A magnet, 3 mm across and 5 mm long, has to swing with a motor shaft and trip switches outside a closed barrel. Taking the shaft's rear tip as datum, the shaft is 5 mm across with a flat 2 mm from its axis along the last 6.5 mm. The barrel's inside radius is 7.5 mm, and its end wall stands 1.7 mm behind the tip. The magnet lies parallel to the axis, as near the barrel as it can safely turn, 111 degrees round from the flat, clockwise as seen from the rear. Its middle must be within 3 mm of the switches' middle, which is 0.6 to 0.9 mm behind the tip. The shaft swings 90 degrees in as little as 0.07 s, at 5 to 60 °C. Yearly quantity: 3,000.

The arm must not shunt the magnet's field and carries almost no load, so it is injection-moulded in PBT-GF30.

A blind socket, 5.3 mm deep, seats on the shaft's tip and sets the position along the axis. The whole lever is 6.5 mm long, which leaves 0.5 mm to the barrel's end wall. An M2 set screw on the shaft's flat fixes the angle. Its hole is drilled and tapped after moulding, so the mould needs no side core, and a separate arm gives the thread its length.

The magnet is bonded into a pocket 4.9 mm from the axis. The arm's outer radius is 7.25 mm, so more than 0.7 mm of wall covers the magnet and at least 0.25 mm of air remains to the barrel. The magnet's middle lies 1.3 mm ahead of the tip, about 2 mm from the switches' middle.

The part in CadQuery (millimetres):

```python
"""Magnet lever. Seats on the shaft's rear end and swings the magnet under the middle of the switch seats; z = 0 on its front face."""

from math import asin, cos, degrees, radians, sin, sqrt
import cadquery as cq

EDGE = 0.3
DRAFT = 0.6
SMALL_M = 2
SHAFT_D = 5
CARRIER_ANGLES = (3, -141)
MAGNET_D, MAGNET_L, MAGNET_R = 3, 5, 4.9  # about 6 mT along a switch, at its middle
ARM_HUB_D = 8.6
ARM_R = 7.25
ARM_W = 5
ARM_L = 6.5
ARM_SOCKET = 5.3
SET_SCREW_Z = ARM_SOCKET / 2
MAGNET_ANGLE = sum(CARRIER_ANGLES) / 2 + 180  # from the shaft's flat, clockwise seen from the rear: at mid-stroke the magnet stands midway between the two switch carriers


def polar(r, angle):
    return r * cos(radians(angle)), r * sin(radians(angle))


RING_BORE = SHAFT_D + 0.1

hub_r = ARM_HUB_D / 2
magnet_wall_r = ARM_R - MAGNET_R
magnet_x, magnet_y = polar(MAGNET_R, -MAGNET_ANGLE)
side_x, side_y = polar(magnet_wall_r, 90 - MAGNET_ANGLE)

# angles on the hub where the two arms leave it
arm_half = degrees(asin(ARM_W / 2 / hub_r))
magnet_half = degrees(asin(magnet_wall_r / hub_r))
magnet_start = 360 - MAGNET_ANGLE - magnet_half
magnet_end = 360 - MAGNET_ANGLE + magnet_half
arm_end_x = sqrt(ARM_R**2 - (ARM_W / 2) ** 2)

body = (
    cq.Workplane("XY")
    .moveTo(*polar(hub_r, -arm_half))
    .lineTo(arm_end_x, -ARM_W / 2)
    .threePointArc((ARM_R, 0), (arm_end_x, ARM_W / 2))
    .lineTo(*polar(hub_r, arm_half))
    .threePointArc(polar(hub_r, (arm_half + magnet_start) / 2), polar(hub_r, magnet_start))
    .lineTo(magnet_x - side_x, magnet_y - side_y)
    .threePointArc(polar(ARM_R, -MAGNET_ANGLE), (magnet_x + side_x, magnet_y + side_y))
    .lineTo(*polar(hub_r, magnet_end))
    .threePointArc(polar(hub_r, (magnet_end + 360 - arm_half) / 2), polar(hub_r, -arm_half))
    .close()
    .extrude(ARM_L, taper=DRAFT)
)

socket = (
    cq.Workplane("XZ")
    .polyline([
        (0, 0),
        (RING_BORE / 2 + EDGE, 0),
        (RING_BORE / 2, EDGE),
        (RING_BORE / 2, ARM_SOCKET),
        (0, ARM_SOCKET),
    ])
    .close()
    .revolve(360, (0, 0), (0, 1))
)

magnet_pocket = (
    cq.Workplane("XY", origin=(magnet_x, magnet_y, ARM_L))
    .circle((MAGNET_D + 0.1) / 2)
    .extrude(-MAGNET_L)
)

set_screw = cq.Workplane("YZ", origin=(0, 0, SET_SCREW_Z)).circle(SMALL_M / 2).extrude(ARM_R)

lever = body.cut(socket).cut(magnet_pocket).cut(set_screw)

result = lever
```
